- A removable hood over a motor and belt in the elbow of a small robot arm; IP30, indoors.
- Datum: elbow axis at mid width; x toward the hand, z up.
- It continues the housing's outline upwards from a rim at z = 49 and back from a front wall whose edge is near x = 58. The housing is 104 mm wide at the rim.
- The motor inside fills x = -16 to 22, y = -47 to -9, up to z = 77, with rounded corners. Behind it, on the same axis, a round encoder 34 mm across reaches back to x = -34.
- Threaded pads behind the hood: M4 on both flanks at x = 32, z = 64, and M5 on top at x = 46, y = -7.
- Two more screws, with 7 mm heads, pass through the hood on the flanks at x = 43, z = 57, and bear on the housing itself.
- The housing is a raw casting, so its rim varies.
- The hood swings between cheeks 110 mm apart.
- 1,200 a year.

The hood has to come off upwards and look like part of the housing, so it is a thin shell of the same outline, open below and in front. I mould it in ABS with a 2.2 mm wall.

The flanks lean in by 0.7°, which lets the shell leave the mould. The front edge leans by 4°, so that the mould's halves shut on a slope there and don't rub.

Since the casting varies, the screw holes are wide: 5.5 mm for M4 and 6.5 for M5. The fitter can shift the hood until its seams are even. Two 10 mm holes clear the heads of the screws that bear on the housing. The side holes lie across the mould's pull, so all are drilled afterwards in a jig.

The edge between flank and top is rounded to 21 mm, which still clears the motor's corner.

The model, in build123d:

```python
"""Elbow hood."""

import math
from collections import namedtuple
from functools import cache
from build123d import *

X, Y, Z = Vector(1, 0, 0), Vector(0, 1, 0), Vector(0, 0, 1)
ELBOW_OFFSET = 50
DRAFT = 1.2
STOCK = 2
LEAD_IN = 0.5
COVER_WALL = 2.2
SEAT_PRESS = 0.02
SLIP = 0.03
PITCH = {2: 0.4, 2.5: 0.45, 3: 0.5, 4: 0.7, 5: 0.8, 6: 1, 8: 0.75, 10: 0.75}  # M8 and M10 are the fine threads of unions and sockets
MARK = (1.5, 0.5)
Holes = namedtuple("Holes", "kind d depth along spots")


def ring(pcd, count, start=0):
    """Points evenly round a pitch circle."""
    turns = [math.radians(start + 360 * k / count) for k in range(count)]
    return [(pcd / 2 * math.cos(a), pcd / 2 * math.sin(a)) for a in turns]


def corners(a, b):
    return [(a, b), (-a, b), (-a, -b), (a, -b)]


def frame(origin, z, x=None):
    return Location(Plane(origin, x_dir=x or (Y if abs(Vector(z).X) > 0.9 else X), z_dir=z))


def spots(place, points, z=0):
    return [(place * Pos(x, y, z)).position for x, y, *_ in points]


Reducer = namedtuple("Reducer", "size ratio length body flange front back holes screw out out_holes out_screw cup shaft bore reach grams")
REDUCERS = {
    1: Reducer(20, 80, 38, 72, 95, 3, 12, ring(84, 6), 5, 60, ring(46, 6, 30), 5, 51, 30, 25, 54, (780, 330, 130)),
    2: Reducer(20, 160, 38, 72, 93, 28, 38, ring(82, 6), 5, 44, ring(32, 8), 5, 51, 0, 9, 0, (600, 260, 110)),
    3: Reducer(17, 80, 37, 63, 79, 29, 37, ring(71, 6, 30), 4, 38, ring(27, 6), 5, 43, 0, 9, 0, (420, 180, 70)),
    4: Reducer(17, 50, 36, 62, 78, 3, 11, ring(70, 6), 3, 50, ring(39, 6), 4, 43, 24, 20, 48, (430, 190, 70)),
    5: Reducer(11, 100, 20.5, 40, 58, 14.5, 20.5, ring(50, 4, 45), 3, 24, ring(12.5, 6), 3, 28, 6, 0, 30.5, (110, 40, 25)),
    6: Reducer(11, 50, 26, 40, 64, 2, 7, corners(22, 15), 3, 24, ring(14, 4, 45), 3, 28, 10, 6.8, 50, (160, 36, 28)),
}
MOTOR_PLATE_T = 3
FORK_PAD = 9
SUPPORT_BEARING = (40, 52, 7)
TRUNNION_SHOULDER = 11
ARM_HALF = 62
WEB_T = 6
ELBOW_HALF, ELBOW_R, ELBOW_FRONT, ELBOW_TOP, ELBOW_EDGE = 52.8, 47, 65, 88, 21
CHIN_R = 40  # the underside rounds up into the J4 face
CHIN_AT = (ELBOW_FRONT + STOCK - CHIN_R, CHIN_R - ELBOW_R)
ELBOW_SIDE = [(0, 0, ELBOW_R), (*CHIN_AT, CHIN_R), (ELBOW_FRONT + STOCK - 10, ELBOW_TOP - 10, 10), (30, ELBOW_TOP - 80, 80), (-20, 57, 26)]
HOOD_SILL, HOOD_FRONT, HOOD_RAKE, HOOD_LEAN, BULKHEAD = 50, 57, 4, 0.7, 25
J3_FACE, ELBOW_BEARING = REDUCERS[3].length + FORK_PAD - ARM_HALF, ARM_HALF - TRUNNION_SHOULDER - SUPPORT_BEARING[2]
J4_OUT = frame((ELBOW_FRONT + REDUCERS[4].back, 0, ELBOW_OFFSET), X)
J4_MOTOR = frame((BULKHEAD - MOTOR_PLATE_T, -28.3, 58), X)
J4_SLOTS = [(55, 0), (55, 13)]
HOOD_SCREWS, HOOD_TOP_SCREW, SIDE_PLUG = [(32, 64), (43, 57)], 46, (43, -51, 10)  # the second screw takes the shipping bracket
CHIN_PLUG = Vector(CHIN_AT[0], -24, 1 - ELBOW_R)
HOOD_SEAT = [(x, ELBOW_HALF - COVER_WALL - z * math.tan(math.radians(HOOD_LEAN)), z) for x, z in HOOD_SCREWS]
FLANK = Vector(0, 1, -math.tan(math.radians(HOOD_LEAN))).normalized()  # square into the right flank
CROWN = Vector(0, math.tan(math.radians(DRAFT)), -1).normalized()
ELBOW_HOLES = {
    "mouth": Holes("room", REDUCERS[3].flange + 3, 13, Y, [(0, -ELBOW_HALF, 0)]),
    "pilot": Holes("seat", REDUCERS[3].out, 2, Y, [(0, J3_FACE - 2, 0)]),
    "output": Holes("drill", 5.5, WEB_T + 1, Y, spots(frame((0, J3_FACE, 0), Y), REDUCERS[3].out_holes)),
    "washers": Holes("room", 39, 0, -Y, [(0, J3_FACE + WEB_T, 0)]),
    "tie": Holes("tap", 4, 10, Y, [(30, J3_FACE - 2, 6)]),
    "earth": Holes("tap", 4, 9, X, [(BULKHEAD, 41.5, 59)]),
    "right pads": Holes("room", 12, 0, Y, [(x, SLIP - y, z) for x, y, z in HOOD_SEAT]),
    "left pads": Holes("room", 12, 0, -Y, [(x, y - SLIP, z) for x, y, z in HOOD_SEAT]),
    "bearing": Holes("seat", SUPPORT_BEARING[1] - SEAT_PRESS, ELBOW_HALF - ELBOW_BEARING, -Y, [(0, ELBOW_HALF, 0)]),
    "seat": Holes("seat", REDUCERS[4].body, REDUCERS[4].length - REDUCERS[4].back + 1, -X, [(ELBOW_FRONT, 0, ELBOW_OFFSET)]),
    "reducer": Holes("tap", 3, 8, -X, spots(J4_OUT, REDUCERS[4].holes, -REDUCERS[4].back)),
    "motor": Holes("tap", 4, 9, X, spots(J4_MOTOR, J4_SLOTS, MOTOR_PLATE_T)),
    "right hood": Holes("tap", 4, 7, FLANK, [(x, -y, z) for x, y, z in HOOD_SEAT]),
    "left hood": Holes("tap", 4, 7, Vector(0, -FLANK.Y, FLANK.Z), HOOD_SEAT),
    "top hood": Holes("tap", 5, 7, CROWN, [(HOOD_TOP_SCREW, -7, ELBOW_TOP - COVER_WALL + (ELBOW_HALF - 7) * math.tan(math.radians(DRAFT)))]),
    "plug seat": Holes("room", 12, 0, Y, [SIDE_PLUG]),
    "right plug": Holes("tap", 4, 8, Y, [SIDE_PLUG]),
    "chin plug seat": Holes("room", 12, 0, Z, [CHIN_PLUG]),
    "chin plug": Holes("tap", 4, 8, Z, [CHIN_PLUG]),
    "zero mark": Holes("drill", *MARK, -X, [(ELBOW_FRONT, 0, 2)]),
}


def tangents(circles, grow=0):
    """A taut line, anticlockwise round circles (x, y, r); r < 0 is a hollow. Gives start, middle, end and radius of each arc."""
    pairs = zip(circles, circles[1:] + circles[:1])
    normals = [math.atan2(b[1] - a[1], b[0] - a[0]) - math.acos((a[2] - b[2]) / math.dist(a[:2], b[:2])) for a, b in pairs]
    arcs = []
    for k, (x, y, r) in enumerate(circles):
        sweep = (normals[k] - normals[k - 1]) % math.tau - (math.tau if r < 0 else 0)
        turns = [normals[k - 1] + sweep * part for part in (0, 0.5, 1)]
        arcs.append((*[(x + (r + grow) * math.cos(a), y + (r + grow) * math.sin(a)) for a in turns], r + grow))
    return arcs


def outline(circles, grow=0):
    arcs = tangents(circles, grow)
    with BuildSketch() as sketch:
        with BuildLine():
            for k, arc in enumerate(arcs):
                Line(arcs[k - 1][2], arc[0])
                ThreePointArc(*arc[:3])
        make_face()
    face = sketch.face()
    return face if face.normal_at().Z > 0 else -face


def slope(depth, angle=DRAFT):
    return depth * math.tan(math.radians(angle))


def turned(profile):
    """A solid of revolution about z from its corners (diameter, z)."""
    with BuildPart() as part:
        with BuildSketch(Plane.XZ):
            with BuildLine():
                Polyline([(d / 2, z) for d, z in profile], close=True)
            make_face()
        revolve(axis=Axis.Z)
    return part.part


def block(x0, x1, y0, y1, z0, z1):
    return Solid.make_box(x1 - x0, y1 - y0, z1 - z0, Plane((x0, y0, z0)))


def drilled_depth(row):
    """How deep the drill's full diameter goes under a thread or a reamed hole."""
    return row.depth + {"tap": 2 * PITCH.get(row.d, 0), "ream": 1}.get(row.kind, 0)


def drill_size(row):
    return {"tap": round(row.d - PITCH.get(row.d, 0) + 0.01, 1), **dict.fromkeys(("ream", "pin"), round(row.d - 0.2, 1))}.get(row.kind, row.d)


def machine(rows):
    """Cuts rows of holes into the part that is being built."""
    for row in rows:
        d, core, deep = row.d, drill_size(row), drilled_depth(row)
        if row.kind == "seat":
            profile = [(d + 2 * LEAD_IN + 1.2, 0.6), (d, -LEAD_IN), (d, -deep), (0, -deep)]
        elif row.kind == "room":
            profile = [(d, STOCK + 1), (d, -deep), (0, -deep)]
        else:
            step = [(d, -row.depth), (core, -row.depth)] if core < d else []
            profile = [(d, 1), *dict.fromkeys([*step, (core, -deep)]), (0, -deep - slope(core / 2, 31))]
        cutter = turned([(0, profile[0][1]), *profile])
        add([frame(at, -row.along) * cutter for at in row.spots], mode=Mode.SUBTRACT)


@cache
def elbow_form(inset=0):
    """Housing and hood as one. The flanks lean in, so that the hood leaves its mould."""
    (x, z, r), grow = ELBOW_SIDE[2], slope(ELBOW_HALF) - inset
    with BuildPart() as part:
        with BuildSketch(Plane.XZ):
            add(outline(ELBOW_SIDE, grow))
            with Locations((x, z)):  # square at the top of the J4 face
                Rectangle(r + grow, r + grow, align=Align.MIN)
        extrude(amount=ELBOW_HALF + 5, taper=DRAFT)
        split(bisect_by=Plane((0, inset - ELBOW_HALF, 0), z_dir=(0, 1, -slope(1, HOOD_LEAN))))
        fillet(part.faces().sort_by(Axis.Y)[0].edges(), ELBOW_EDGE - inset)
        mirror(about=Plane.XZ)
    return part.part


def hood_zone(seam=0):
    """Above the sill and behind the hood's front edge, which leans so that the mould's halves shut on a slope."""
    with BuildPart() as part:
        add(block(-100, 100, -100, 100, HOOD_SILL - seam, 130))
        split(bisect_by=Plane((HOOD_FRONT + seam, 0, HOOD_SILL), z_dir=(-1, 0, slope(1, HOOD_RAKE))))
    return part.part


Gate = namedtuple("Gate", "x y angle width")  # in the outer wall, just above the rim
GATE_H, HOOD_GATE = 2, Gate(-ELBOW_R - 0.4, 0, 180, 6)


def gate_land(gate, rim=0):
    """The small flat on which the gate is trimmed"""
    return Pos(gate.x, gate.y, rim) * Rot(0, 0, gate.angle) * block(-1, 0.02, -gate.width / 2, gate.width / 2, 0, GATE_H)


HOOD_HOLES = [ELBOW_HOLES[name]._replace(kind="drill", d=ELBOW_HOLES[name].d + 1.5, depth=4, spots=[Vector(at) - ELBOW_HOLES[name].along * COVER_WALL for at in ELBOW_HOLES[name].spots])
              for name in ("right hood", "left hood", "top hood")]
HOOD_HOLES = [row._replace(spots=row.spots[:1]) for row in HOOD_HOLES] + [row._replace(d=10, spots=row.spots[1:]) for row in HOOD_HOLES[:2]]

with BuildPart() as part:
    add(elbow_form())
    add(elbow_form(COVER_WALL), mode=Mode.SUBTRACT)
    add(hood_zone(), mode=Mode.INTERSECT)
    add(gate_land(HOOD_GATE, HOOD_SILL))
    machine(HOOD_HOLES)

result = part.part
```
